In the turret of a painting robot, this gear passes the motor's drive to a hollow reducer. It bolts to the reducer's input, a flat end 88 mm across with a 56 mm bore and six M6 threads, 10 mm deep, on a 72 mm circle. The motor's pinion has 28 teeth of module 1.5, is 20 mm wide, and runs 90 mm from the reducer's axis. A fixed cable tube of 50 mm diameter stands in the middle. The gear takes up to 54 N m at 735 rpm, in grease, reversing constantly; 300 a year.

The centre distance fixes the teeth: 2 x 90 / 1.5 − 28 = 92. At 54 N m the tooth force is 54 / 0.069 = 780 N. On an 18 mm face that bends the teeth at about 65 MPa, light for case-hardened 16MnCr5. Hardening and grinding are there for wear and quiet running. The face is 2 mm narrower than the pinion's, so small axial errors do not lose contact.

A recess 3 mm deep fits closely over the 88 mm end and centres the gear, leaving the screws only to clamp. The web is 8 mm thick. Above it a 116 mm recess, 7 mm deep, takes the 6 mm screw heads below the gear's face and removes weight. The 56 mm bore continues the reducer's and clears the tube by 3 mm all round. The blank is turned, then hobbed.

CAD program (CadQuery, mm):

```python
"""S centre gear."""

import math
import cadquery as cq

PLAY = 0.02  # on the radius of turned slip fits
CLEARANCE = 6.6  # M6
S_MODULE = 1.5
S_GEAR_TEETH = 92
S_FACE = 18
S_GEAR_TIP = S_MODULE * (S_GEAR_TEETH + 2) / 2


def polar(r, angle):
    return r * math.cos(math.radians(angle)), r * math.sin(math.radians(angle))


def spur_gap(module, teeth, height):
    """An involute gap, 20 degrees, on +X."""
    pitch_r = module * teeth / 2
    base, root, tip = pitch_r * math.cos(math.radians(20)), pitch_r - 1.25 * module, pitch_r + 1.1 * module

    def unrolled(r):
        a = math.acos(min(base / r, 1))
        return math.tan(a) - a

    def half_gap(r):
        return math.degrees((math.pi / 4 + 0.025) * module / pitch_r - unrolled(pitch_r) + unrolled(r))

    radii = (max(base, root + 0.2 * module), pitch_r, tip)
    left, right = ([polar(r, side * half_gap(r)) for r in radii] for side in (1, -1))
    return (
        cq.Workplane("XY")
        .moveTo(*left[0])
        .threePointArc(left[1], left[2])
        .lineTo(*right[2])
        .threePointArc(right[1], right[0])
        .lineTo(*polar(root, -half_gap(radii[0])))
        .lineTo(*polar(root, half_gap(radii[0])))
        .close()
        .extrude(height)
    )


# (r, z) section, chamfers included
profile = [
    (28, 3),
    (44 + PLAY, 3),
    (44 + PLAY, 0.5),
    (44.5 + PLAY, 0),
    (S_GEAR_TIP, 0),
    (S_GEAR_TIP, S_FACE),
    (58.5, S_FACE),
    (58, S_FACE - 0.5),
    (58, 12),
    (57, 11),
    (28.5, 11),
    (28, 10.5),
]
blank = cq.Workplane("XZ").polyline(profile).close().revolve(360, (0, 0, 0), (0, 1, 0))

# a tooth on +X
gap = spur_gap(S_MODULE, S_GEAR_TEETH, S_FACE).val()
gaps = (
    cq.Workplane("XY")
    .polarArray(0, 180 / S_GEAR_TEETH, 360, S_GEAR_TEETH)
    .eachpoint(lambda loc: gap.moved(loc))
)

screw_holes = cq.Workplane("XY").polarArray(72 / 2, 0, 360, 6).circle(CLEARANCE / 2).extrude(S_FACE)

result = blank.cut(gaps).cut(screw_holes)
```
